A sprung wheel arm on a crawler track swings on this part, which spans the two plates of the track's frame and must also tie them together.

- The plates are 5 mm thick, with 44 mm between their inner faces and a reamed 10 mm hole in each.
- The arm runs on two plain bushes of 12 mm bore, each 9 long, at the ends of its 42 mm width.
- Swing: 17° in all, slow and frequent.
- Load across the part: up to 2.5 kN on one bush, when one wheel of the arm's pair carries everything.
- Washers of 15 x 5.3 x 1 are at hand for the plates' outer faces.
- Mud, water and fertiliser; no greasing.
- 120 a year.

The part is a journal and a spacer in one, so I turn a shouldered pin. The body is 11.94 across for the 12 mm bushes and exactly 44 long, so its shoulders set the plates' distance. Spigots of 9.96 enter the plates.

Each end stops 0.5 short of the plate's outer face. An M5 screw with its washer therefore clamps the plate against the shoulder instead of landing on the pin. The threads are 12.5 deep.

One bush brings up to 2.5 kN about 7.5 mm inside the plate's middle, at most 19 N m. The body is hollow there from the thread's hole, and sees about 116 MPa, which even a free-cutting stainless steel bears. So rust and machining decide the material: 303 stainless turns freely and keeps a smooth surface in the bushes without grease.

The model, in build123d:

```python
"""Pivot pin. Carries a swing arm, and ties the two frame plates together."""

from dataclasses import dataclass
from build123d import *

PITCH = {2.5: 0.45, 3: 0.5, 4: 0.7, 5: 0.8, 6: 1, 8: 1.25, 10: 1.5, 16: 1.5}
FIT = 0.04
LEAD_IN = 0.5
FRAME_GAP, FRAME_T = 44, 5
FRAME_PIN_D = 12
FRAME_SPIGOT = 10
DOWN = (Align.CENTER, Align.CENTER, Align.MAX)
CUT = Mode.SUBTRACT


def above(z):
    return Plane.XY.offset(z)


def below(z):
    """The plane at z that looks down; it keeps x."""
    return Plane((0, 0, z), (1, 0, 0), (0, 0, -1))


def half_section(*points):
    """The half section of a turned piece. A point is (r, z), or (r, z, c) with a chamfer c; a negative c rounds the corner."""
    with BuildSketch(mode=Mode.PRIVATE) as section:
        with BuildLine():
            Polyline(*[p[:2] for p in points], close=True)
        make_face()
        for r, z, c in [p for p in points if len(p) == 3]:
            corner = section.vertices().sort_by_distance((r, z, 0))[0]
            chamfer(corner, c) if c > 0 else fillet(corner, -c)
    return Plane.XZ * section.sketch_local


def mirrored(*points):
    """The points of a half section, followed by their mirror image in z = 0."""
    return [*points, *[(p[0], -p[1], *p[2:]) for p in reversed(points)]]


@dataclass
class Holes:
    """Holes that start in a face and run against its normal. kind: drill, tap or ream. head: counterbore (diameter, depth)."""

    name: str
    face: Plane
    at: list
    d: float
    depth: float
    kind: str = "drill"
    blind: bool = False
    head: tuple = None
    sink: float = 0
    fine: float = 0

    @property
    def pitch(self):
        return self.fine or PITCH[self.d] if self.kind == "tap" else 0

    @property
    def core(self):
        """The drill that goes before a tap or reamer."""
        return {"tap": round(self.d - self.pitch, 2), "ream": round(self.d - 0.2, 1)}.get(self.kind, self.d)

    @property
    def drilled(self):
        """How deep the drill's full diameter goes in a blind hole."""
        return self.depth + {"tap": 2 * self.pitch, "ream": 1}.get(self.kind, 0)


def tapped(name, face, at, m, depth, blind=True):
    return Holes(name, face, at, m, depth, "tap", blind)


def drill(*patterns):
    """Cuts patterns of holes in the piece that is being built."""
    for h in patterns:
        with Locations(h.face), Locations(*h.at):
            Cylinder(h.d / 2, h.depth, align=DOWN, mode=CUT)
            if h.blind and h.kind != "drill":
                Cylinder(h.core / 2, h.drilled, align=DOWN, mode=CUT)
            if h.head:
                Cylinder(h.head[0] / 2, h.head[1], align=DOWN, mode=CUT)
            if h.sink:
                Cone(h.d / 2, h.sink / 2, (h.sink - h.d) / 2, align=DOWN, mode=CUT)


def frame_pin_section(short=0):
    spigot, body, end = (FRAME_SPIGOT - FIT) / 2, (FRAME_PIN_D - 0.06) / 2, FRAME_GAP / 2 + FRAME_T - short
    return half_section(*mirrored((0, -end), (spigot, -end, LEAD_IN), (spigot, -FRAME_GAP / 2), (body, -FRAME_GAP / 2, 0.2)))


PIVOT_PIN_SHORT = 0.5  # of each plate's outer face, so that the washers clamp the plates


def pivot_pin_holes():
    end = FRAME_GAP / 2 + FRAME_T - PIVOT_PIN_SHORT
    return [tapped("plate screw", face, [(0, 0)], 5, 12.5) for face in (above(end), below(-end))]


with BuildPart() as pin:
    revolve(frame_pin_section(PIVOT_PIN_SHORT), Axis.Z)
    drill(*pivot_pin_holes())

result = pin.part
```
